A tube is needed to hold a ceramic seal behind a vacuum flange and to receive a bayonet cable plug at its outer end. Heights run from that air end; angles are counter-clockwise seen from the vacuum end.

- Flange stub, 304 stainless: 15 outside, 13.5 bore, face at 25, with a 14.2 spigot reaching 0.4 further in. Hermetic joint.
- Alumina disc: 13.4 across, from 7 to 15, put in from the vacuum end. Hermetic joint, made at about 835 °C.
- Plug: 12.3 barrel entering 6.2. Its keys reach 6.6 from the axis: one 2.7 wide at 0°, four 1.2 wide at 105, 140, 215 and 265°. Its coupling ring has a 15.4 bore.
- Three 2 mm studs stand out at height 3, at 0, 120 and 240°.
- 100 N sideways on the plug, 37 beyond the air end; bakes to 450 °C with the plug off.
- 300 a year.

The disc decides the material. Kovar follows alumina closely enough for a braze at 835 °C, where stainless would shrink hard onto it.

I turn and bore it from tube, 15 outside and 25 long. The bore is 13.5 from the vacuum end down to height 7, leaving 0.05 a side round the disc for coatings and filler. There it steps to 12.5, and the ledge sets the disc's height. The 0.75 wall matches the flange stub, so both tubes share the difference in expansion. The 100 N tug gives 100 × 62 / 114 = 54 MPa at that joint. A 14.25 counterbore takes the spigot.

Five milled keyways, 3.2 and 1.7 wide, give the plug's keys 0.25 a side. They stop at 6.5, because at 6.8 from the axis they would otherwise cut through the ledge.

The stud seats are blind, 2.05 across and 0.35 deep. The tightest lies over the wide keyway and still has 0.35 of metal under it.

The part in CadQuery (millimetres):

```python
"""Sleeve. The air end lies on z = 0, and the brief's 0° on +Y."""

import cadquery as cq

FLANGE_T = 12
EDGE = 0.2
GAP = 0.05  # on diameter, where metal is brazed or welded to metal
STUB_L = 8
SEAM_DEPTH = FLANGE_T + STUB_L
SPIGOT_D, SPIGOT_L = 14.2, 0.4  # centres the sleeve, and melts into the weld
LENGTH = 45
SLEEVE_D, SLEEVE_BORE = 15, 13.5
SLEEVE_L = LENGTH - SEAM_DEPTH
SHELL_BORE, SHELL_DEPTH = 12.5, 7  # takes the plug's barrel
KEYWAYS = {0: 3.2, 105: 1.7, 140: 1.7, 215: 1.7, 265: 1.7}  # angle from the wide keyway: width
KEYWAY_R, KEYWAY_CORNER = 6.8, 0.8
KEYWAY_L = 6.5  # leaves the insulator an unbroken ledge, which stops the filler
STUDS = 3
STUD_D = 2
STUD_FROM_END = 3
STUD_SUNK = 0.35  # in a blind, flat seat
PIN_ANGLE = {"A": 90, "B": 180, "C": 270, "D": 0}

sleeve = (
    cq.Workplane("XY")
    .circle(SLEEVE_D / 2)
    .circle(SHELL_BORE / 2)
    .extrude(SLEEVE_L)
    .faces("<Z")
    .edges()
    .chamfer(EDGE)
    .faces(">Z")
    .workplane(origin=(0, 0, SLEEVE_L))
    .cboreHole(SLEEVE_BORE, SPIGOT_D + GAP, SPIGOT_L, SLEEVE_L - SHELL_DEPTH)
)

for angle, width in KEYWAYS.items():
    keyway = (
        cq.Workplane("XY")
        .box(KEYWAY_R, width, KEYWAY_L, centered=(False, True, False))
        .edges("|Z")
        .fillet(KEYWAY_CORNER)
    )
    sleeve = sleeve.cut(keyway.rotate((0, 0, 0), (0, 0, 1), PIN_ANGLE["A"] + angle))

stud_seat = (
    cq.Workplane("YZ", origin=(SLEEVE_D / 2 - STUD_SUNK, 0, STUD_FROM_END))
    .circle((STUD_D + GAP) / 2)
    .extrude(STUD_D)
)
for i in range(STUDS):
    turn = PIN_ANGLE["A"] + i * 360 / STUDS
    sleeve = sleeve.cut(stud_seat.rotate((0, 0, 0), (0, 0, 1), turn))

result = sleeve
```
